- Front of a 2U rack instrument: 482.6 x 88.1 mm, rack holes 465.1 x 76.2 apart, M6 or 10-32. Places are (x from centre, z from lower edge).
- Windows 19 high at z 59: 81 wide at x −3.5; 49 at 75.5 and 172.5. Meter frame 74.2 x 32.2 at (−158.5, 52.5), its 5.8 screw at (−158.5, 19.5).
- Flatted 1/4-40 bushings at z 27, x −81.5/−63.5/−38/−25.3/−12.6/0.1/31/75.5/172.5, and (−158.5, 78.5). Flatted 3/8-32 jack at (−72.5, 60). Flats lie 2.7 from a bushing's axis and 4 from the jack's, to the right as seen from the front; on the bushings at x 172.5 and z 78.5 they lie above. Pen hole at (−209.5, 35.5).
- 5 mm lamps: x −107.5, z 19.5 to 65.1 by 7.6; (157.5/187.5, 27).
- Handles: M4 at (±221.5, 4.5/55/83.5), 150 N outwards each. Rack rails touch the back from x ±225.
- Behind, M3: chassis (±205, 14/50/64), (−85/45/175, 10.5); ledge (−75/5/85/165, 77.5); a board and a meter plate 12 mm back (−95/−50.5/55/124, 20/77.5), (192, 37/77.5), (−189.5/−127.5, 9/76).
- No case fixings visible.

The fixings must not show, yet 27 of them hold chassis, ledge, board and meter plate. That sets the thickness: in 3 mm sheet, blind holes 2 mm deep take concealed-head studs (4.4 mm) and standoffs (5.4 mm) and leave a 1 mm skin.

The material is 5052-H32. A laser cuts the outline and openings; a mill then adds the blind holes and the countersinks, all from behind. The handles' M4 countersinks are 7.6 mm across, so the heads lie flush where the rack's rails touch.

The handles pull 16.5 mm outboard of the chassis studs: 2.5 N·m. Across the meter window and the holes above and below it, 42 mm of height is left, which gives 39 MPa.

Switches and jack get D-shaped holes with 0.1 mm of play, which keep them from turning as their nuts are tightened. The rack holes are slots of 8 x 6.6, to take up tolerance between racks. Display windows have corner radii of 1.5 mm.

The model, in build123d:

```python
"""Front panel, drawn flat: x runs from its centre, the brief's z runs along y, and the back lies at z = 0."""

from build123d import *

PANEL_W, PANEL_H, PANEL_T = 482.6, 88.1, 3
RACK_PITCH, RACK_SLOT = (465.1, 76.2), (8, 6.6)  # EIA-310, for M6 or 10-32 screws
PRESET_X, DOSE_X, AREA_X, WINDOW_Z = -3.5, 75.5, 172.5, 59
LONG_WINDOW = 81
SHORT_WINDOW = 49
WINDOW_H = 19
WINDOW_R = 1.5
WINDOWS = [(PRESET_X, LONG_WINDOW), (DOSE_X, SHORT_WINDOW), (AREA_X, SHORT_WINDOW)]
METER_X, METER_WINDOW, METER_WINDOW_Z, ZERO_HOLE = -158.5, (75, 33), 52.5, 6.6
REVERSE_AT, ZERO_AT, CLEAR_AT, CAL_AT = (METER_X, 78.5), (METER_X, 19.5), (-209.5, 35.5), (-72.5, 60)
SWITCH_Z = 27
BUSH_D = 6.35
BUSH_FLAT, D_PLAY = 2.7, 0.1  # a D-hole keeps each switch and jack from turning
SPRUNG = {"range": -81.5, **{f"digit {i + 1}": -38 + 12.7 * i for i in range(4)}, "exponent": 31, "station": AREA_X}
LATCHING = {"cup": -63.5, "readout": DOSE_X}
TOGGLES = SPRUNG | LATCHING
RANGE_LAMPS = [(-107.5, 19.5 + 7.6 * i) for i in range(7)]
STATION_LAMPS = [(AREA_X + s * 15, SWITCH_Z) for s in (-1, 1)]
LAMPS = RANGE_LAMPS + STATION_LAMPS
BLIND, STUD_HEAD, POST_HEAD = 2, 4.4, 5.4  # blind holes for concealed-head M3 studs and standoffs
TOP_ROW = 77.5
LEDGE_STUDS = [(-75 + 80 * i, TOP_ROW) for i in range(4)]
HANDLE_X = 221.5
POSTS = (4.5, 55, 83.5)
HANDLE_SCREWS = [(s * HANDLE_X, z) for s in (-1, 1) for z in POSTS]
COUNTERSINK = 7.6
LIP_Z = 10.5
FLANGE_X = 205
SIDE_STUDS = [(s * FLANGE_X, z) for s in (-1, 1) for z in (14, 50, 64)]  # a nut driver reaches each nut from behind
LIP_STUDS = [(x, LIP_Z) for x in (-85, 45, 175)]
PANEL_STUDS = SIDE_STUDS + LIP_STUDS
CLEAR_M4 = 4.5
BNC_THREAD = 9.5
BNC_FLAT = 4
PLATE_POSTS = [(METER_X + s * 31, z) for s in (-1, 1) for z in (9, 76)]
DISPLAY_POSTS = [(x, z) for x in (-95, -50.5, 55, 124, 192) for z in (20, TOP_ROW) if (x, z) != (192, 20)] + [(192, 37)]  # in the panel's x and z
UP = (Align.CENTER, Align.CENTER, Align.MIN)
FLIP = Rot(180, 0, 0)


def d_section(d, flat, play=0):
    """A bushing with a flat, or its hole."""
    with BuildSketch() as s:
        Circle(d / 2 + play)
        split(bisect_by=Plane.YZ.offset(flat + play), keep=Keep.BOTTOM)
    return s.sketch


with BuildPart() as p:
    with BuildSketch():
        with Locations((0, PANEL_H / 2)):
            RectangleRounded(PANEL_W, PANEL_H, 0.5)
            with GridLocations(*RACK_PITCH, 2, 2):
                SlotOverall(*RACK_SLOT, mode=Mode.SUBTRACT)
        for x, width in WINDOWS:
            with Locations((x, WINDOW_Z)):
                RectangleRounded(width, WINDOW_H, WINDOW_R, mode=Mode.SUBTRACT)
        with Locations((METER_X, METER_WINDOW_Z)):
            RectangleRounded(*METER_WINDOW, 0.5, mode=Mode.SUBTRACT)
        with Locations(CAL_AT):
            add(d_section(BNC_THREAD, BNC_FLAT, D_PLAY), mode=Mode.SUBTRACT)
        with Locations(Location(REVERSE_AT, 90), *[Location((x, SWITCH_Z), 90 * (name == "station")) for name, x in TOGGLES.items()]):
            add(d_section(BUSH_D, BUSH_FLAT, D_PLAY), mode=Mode.SUBTRACT)
        for d, places in ((ZERO_HOLE, [ZERO_AT]), (5.5, LAMPS), (4.2, [CLEAR_AT])):
            with Locations(*places):
                Circle(d / 2, mode=Mode.SUBTRACT)
    extrude(amount=PANEL_T)
    with Locations(*[Pos(at) * FLIP for at in HANDLE_SCREWS]):
        CounterSinkHole(CLEAR_M4 / 2, COUNTERSINK / 2, counter_sink_angle=90)
    for d, places in ((STUD_HEAD, PANEL_STUDS + LEDGE_STUDS), (POST_HEAD, DISPLAY_POSTS + PLATE_POSTS)):
        with Locations(*places):
            Cylinder(d / 2, BLIND, align=UP, mode=Mode.SUBTRACT)

result = p.part
```
